The part closes the opening of a small vacuum port and carries the seal. Datum: centre of its sealing face.

- Seat: flat ring, Ø36 to Ø45.5, round a Ø35 bore, at the bottom of a counterbore Ø45.5 × 5.5 deep.
- Swing: about an axis 41.8 to one side and 5.5 behind the face.
- Seal: FKM O-ring 36.17 × 2.62. Squeeze it by about a fifth, to a hard stop. It must stay in place with the door hanging any way, trap no gas, and lift out with a plastic pick.
- Arm: a 304 bar 13 wide lies across the back, 7.5 behind the face, with a Ø5 hole on centre.
- Loads: 130 N from atmosphere; up to 610 N from the ring.
- Inside 10⁻⁸ mbar; −20 to 150 °C.
- Quantity: 500 a year.

A disc with a ring groove is lathe work, and bare 304 suits the vacuum and welds to the arm. At Ø44 the far corner clears the counterbore by 0.5 mm as the door swings.

The groove is a dovetail with 66° walls, because a plain one could drop the ring. Its rounded lips stand 2.42 apart, so the 2.62 cord snaps in. A depth of 2.08 gives 20.6% squeeze. The land outside the groove meets the seat and stops the squeeze, while the face inside it is 0.1 lower and stays clear.

A Ø3 notch, 1.8 deep, cuts the inner lip and reaches past the bore's edge. It vents the groove and takes the pick.

A Ø4.9 pilot, 2.5 long, centres the disc in the arm's hole for welding. Face and groove are finished after that weld, in one chucking. The wall outside the groove is thin, about 0.8 mm, and must not be knocked.

CAD program (FreeCAD, mm):

```python
"""Door."""

from math import radians, tan

import FreeCAD as App
import Part
from FreeCAD import Vector

DOOR_D, DOOR_T, DOOR_CHAMFER = 44, 7.5, 0.3
FACE_GAP = 0.1  # inside the ring the face stays off the seat
RING_BORE, RING_CORD = 36.17, 2.62  # O-ring AS568-127, 70 Shore A, squeezed 21 %
GROOVE_DEPTH, GROOVE_MOUTH, GROOVE_ANGLE, LIP_R, GROOVE_FILLET = 2.08, 2.16, 66, 0.2, 0.4  # dovetail gland for AS568-1xx
VENT_D, VENT_X, VENT_DEPTH = 3, 17.7, 1.8  # notch in the inner lip: vents the groove and takes a pick
PILOT_HOLE, PILOT_PLAY, PILOT_H = 5, 0.1, 2.5  # centres the door on the arm
RING_R = (RING_BORE + RING_CORD) / 2
PILOT_D = PILOT_HOLE - PILOT_PLAY

slope = 1 / tan(radians(GROOVE_ANGLE))
floor_half = GROOVE_MOUTH / 2 + GROOVE_DEPTH * slope
lip_half = GROOVE_MOUTH / 2 + FACE_GAP * slope

# half section, from the pilot's tip round to the face
profile = [
    (0, -DOOR_T - PILOT_H),
    (PILOT_D / 2 - DOOR_CHAMFER, -DOOR_T - PILOT_H),
    (PILOT_D / 2, -DOOR_T - PILOT_H + DOOR_CHAMFER),
    (PILOT_D / 2, -DOOR_T),
    (DOOR_D / 2 - DOOR_CHAMFER, -DOOR_T),
    (DOOR_D / 2, -DOOR_T + DOOR_CHAMFER),
    (DOOR_D / 2, -DOOR_CHAMFER),
    (DOOR_D / 2 - DOOR_CHAMFER, 0),
    (RING_R + GROOVE_MOUTH / 2, 0),
    (RING_R + floor_half, -GROOVE_DEPTH),
    (RING_R - floor_half, -GROOVE_DEPTH),
    (RING_R - lip_half, -FACE_GAP),
    (0, -FACE_GAP),
]
points = [Vector(x, 0, z) for x, z in profile]
face = Part.Face(Part.makePolygon(points + points[:1]))
door = face.revolve(Vector(0, 0, 0), Vector(0, 0, 1), 360)

lips = [
    e for e in door.Edges
    if isinstance(e.Curve, Part.Circle)
    and e.CenterOfMass.z > -GROOVE_DEPTH / 2
    and abs(e.Curve.Radius - RING_R) < lip_half + 0.01
]
door = door.makeFillet(LIP_R, lips)

corners = [
    e for e in door.Edges
    if isinstance(e.Curve, Part.Circle) and abs(e.CenterOfMass.z + GROOVE_DEPTH) < 1e-4
]
door = door.makeFillet(GROOVE_FILLET, corners)

door = door.cut(Part.makeCylinder(VENT_D / 2, VENT_DEPTH, Vector(VENT_X, 0, -VENT_DEPTH)))

result = door
Part.show(result)
```
